The main switch, a stop button, a breaker, a push button and a USB socket of a ride need a housing on the sloping front of its steel skirt. The slope is 110 mm long from bend to bend, and a 200 x 60 mm window in it lets the cables through. With the middle of the housing's footprint as datum, the devices sit on a flat panel, 300 wide, 98 high and 1.5 thick, its foot 2 mm up, that closes the side facing up the slope. Four M3 screws hold the panel, at 139 mm to each side, 20 and 76 mm up. The switch bodies are 30 mm square and reach 45 mm behind the panel, and their cables need another 26; the outermost is centred 112 mm from the middle. Shoes will knock it and drinks will be spilt on it. Thirty a year.

A folded hood in 1.5 mm DC01 suits 30 a year: top, front and both ends come from one blank. There is no floor, because the hood is welded to the skirt over the cable window, and the skirt closes it. Spilt drink runs down the top and off its front edge. The panel's foot stands 2 mm clear of the slope, and drink that runs down the panel would go under it and through the cable window. So a sill of 1.5 mm sheet, 264 long and 12 high, is welded in between the lips, flush with them, and the panel laps it by 10 mm. The sill turns the drink aside to the ends of the box, so the whole foot, sill included, is welded to the skirt without a gap; the bead along the sill and the lips stays under 2 mm high, to clear the panel. The bend reliefs alone would leave a hole 3 to 4 mm wide and 5 to 7 mm high at each of the top's four corners. These and the front seams are welded shut over a copper bar, and the welds are ground flush where the panel lies.

It is 300 mm long to match the panel and 100 high. The depth is 108 mm with the panel, nearly all that the slope offers, so the switches and their cables' bends, 71 mm together, fit with some 30 mm to spare.

The two ends turn in as 18 mm lips behind the panel. They stiffen the open side and hold pressed-in M3 nuts, since the sheet is too thin for a thread. The outermost switch body still clears its lip by 5 mm. At the front corners the walls meet with a 0.3 mm gap, and the lips are folded first, while the ends still lie flat.

The model, in CadQuery:

```python
"""Switch box. Stands on the front slope: x along it, y up the slope, open to the rear for the panel. The top's corners and the front seams are drawn open, and are welded shut."""

import math

import cadquery as cq

BOTH = (-1, 1)
CLINCH = {3: (4.2, 6.3, 1.5), 4: (5.4, 7.9, 2)}  # self-clinching nut: hole, body, height
SEAM = 0.3
BOX_L = 300
BOX_W = 108
BOX_H = 100
BOX_LIP = 18
BOX_SILL = 12
BOX_T = 1.5
BOX_SCREWS = [(s * (BOX_L / 2 - 11), z) for s in BOTH for z in (20, BOX_H - 24)]


def bend(plane, u, v, length, t, r, side=1):
    """A quarter bend of sheet t thick, with inner radius r about (u, v) on the workplane, open to the left or right by side."""
    k = math.sqrt(0.5)
    R = r + t
    return (
        plane.moveTo(u, v + r)
        .lineTo(u, v + R)
        .threePointArc((u + side * k * R, v + k * R), (u + side * R, v))
        .lineTo(u + side * r, v)
        .threePointArc((u + side * k * r, v + k * r), (u, v + r))
        .close()
        .extrude(length)
    )


BOX_BACK = BOX_W / 2 - BOX_T

t, r = BOX_T, BOX_T
x, front, back, drop = BOX_L / 2 - t - r, t + r - BOX_W / 2, BOX_BACK - t - r, BOX_H - t - r

top = (
    cq.Workplane("XY", origin=(0, 0, BOX_H - t))
    .moveTo(-x, front)
    .rect(2 * x, BOX_BACK - front, centered=False)
    .extrude(t)
)

front_bend = bend(cq.Workplane("YZ", origin=(1 - x, 0, 0)), front, drop, 2 * x - 2, t, r, side=-1)
seam = x + r - SEAM
front_wall = (
    cq.Workplane("XZ", origin=(0, front - r, 0))
    .polyline([
        (1 - x, drop), (x - 1, drop), (x - 1, drop - 2), (seam, drop - 2),
        (seam, 0), (-seam, 0), (-seam, drop - 2), (1 - x, drop - 2),
    ])
    .close()
    .extrude(t)
)

nose = front - r + SEAM
side_bend = bend(cq.Workplane("XZ", origin=(0, back, 0)), x, drop, back - front - 1, t, r)
side_wall = (
    cq.Workplane("YZ", origin=(x + r, 0, 0))
    .polyline([(front + 1, drop), (back, drop), (back, 0), (nose, 0), (nose, drop - 2), (front + 1, drop - 2)])
    .close()
    .extrude(t)
)
lip_bend = bend(cq.Workplane("XY"), x, back, drop - 4, t, r)
lip = (
    cq.Workplane("XZ", origin=(0, BOX_BACK, 0))
    .moveTo(BOX_L / 2 - BOX_LIP, 0)
    .rect(BOX_LIP - t - r, drop - 4, centered=False)
    .pushPoints([(u, z) for u, z in BOX_SCREWS if u > 0])
    .circle(CLINCH[3][0] / 2)
    .extrude(t)
)
side = side_wall.union(side_bend).union(lip_bend).union(lip)

# a sill, welded in between the lips, keeps out drink that runs under the panel
sill = cq.Workplane("XY", origin=(0, BOX_BACK - t / 2, 0)).box(
    BOX_L - 2 * BOX_LIP, t, BOX_SILL, centered=(True, True, False)
)

result = (
    top.union(front_bend)
    .union(front_wall)
    .union(side)
    .union(side.mirror("YZ"))
    .union(sill)
)
```
